- Couples a small linear actuator to the swinging jaw of a crane hook.
- Datum: the jaw's flat face. The jaw is hardened steel, with a finished hole of 8 mm, 18 mm deep, square to the face.
- The actuator's eye has an 8 mm bore and is 8 mm thick. Its middle plane must run 5 mm off the face, and it turns on this part as the jaw swings.
- The eye must not slide off, yet the actuator has to be replaceable.
- Load: up to 750 N across the axis, either way.
- A side plate lies 15 mm from the jaw's face. It is bolted on, and can be taken off for service.
- Rain and grease. Yearly need: 100.

With the eye's middle 5 mm off the face, 750 N bends the stud with 3.75 N·m where it enters the jaw. On a diameter of 8 mm that is 75 MPa, which 42CrMo4 carries easily without hardening.

It is a small turned part from 12 mm bright bar, zinc plated. That bar size gives the collar, which is 1 mm thick: it seats on the jaw when the stud is pressed in, and holds the eye 1 mm off the face. The shank is 16 mm long and 0.03 mm oversize, so it stops short of the hole's bottom. The journal beyond the collar is 7.94 mm, for a running fit.

A groove for a standard 6 mm E-clip keeps the eye on with 0.2 mm of play, and the clip comes off for service. The side plate must be taken off first: the eye is free of the stud only when its outer face is 19.5 mm from the jaw, and the plate stands at 15 mm. The stud ends 11.5 mm from the face, 3.5 mm short of the plate.

The part in FreeCAD (millimetres):

```python
"""Actuator stud. Pressed into the jaw up to its collar, which bears on z = 0."""

import FreeCAD as App
import Part
from FreeCAD import Vector

RUN = 0.06  # play of a pin in a reamed or bored hole
PIN_PRESS = 0.03  # interference of the shank in the jaw's hole; the side plate also keeps the stud from working out
LEAD = 0.5  # lead-in chamfer
JAW_T = 50
RAM_EYE_T = 8
RAM_Z = JAW_T / 2 + 1
SMALL_PIN_D = 8
ANCHOR_D = 12
STUD_SEAT = 16
CLIP_GROOVE, CLIP_T, CLIP_LAND = 6, 0.7, 1.5  # DIN 6799 size 6
CLIP_SLOT = CLIP_T + 0.1
LINK_PLAY = 0.2


def groove(shape, d, z, width):
    """An outside groove about Z, from z upward."""
    ring = Part.makeCylinder(d, width, Vector(0, 0, z)).cut(Part.makeCylinder(d / 2, width, Vector(0, 0, z)))
    return shape.cut(ring)


STUD_CLIP = RAM_Z + RAM_EYE_T + LINK_PLAY - JAW_T / 2

collar, top = RAM_Z - JAW_T / 2, STUD_CLIP + CLIP_SLOT + CLIP_LAND
shank_r = (SMALL_PIN_D + PIN_PRESS) / 2
pin_r = (SMALL_PIN_D - RUN) / 2

stud = Part.makeCone(shank_r - LEAD, shank_r, LEAD, Vector(0, 0, -STUD_SEAT)).multiFuse([
    Part.makeCylinder(shank_r, STUD_SEAT - LEAD, Vector(0, 0, -STUD_SEAT + LEAD)),
    Part.makeCylinder(ANCHOR_D / 2, collar),
    Part.makeCylinder(pin_r, top - LEAD - collar, Vector(0, 0, collar)),
    Part.makeCone(pin_r, pin_r - LEAD, LEAD, Vector(0, 0, top - LEAD)),
]).removeSplitter()
stud = groove(stud, CLIP_GROOVE, STUD_CLIP, CLIP_SLOT)

result = stud.removeSplitter()
Part.show(result)
```
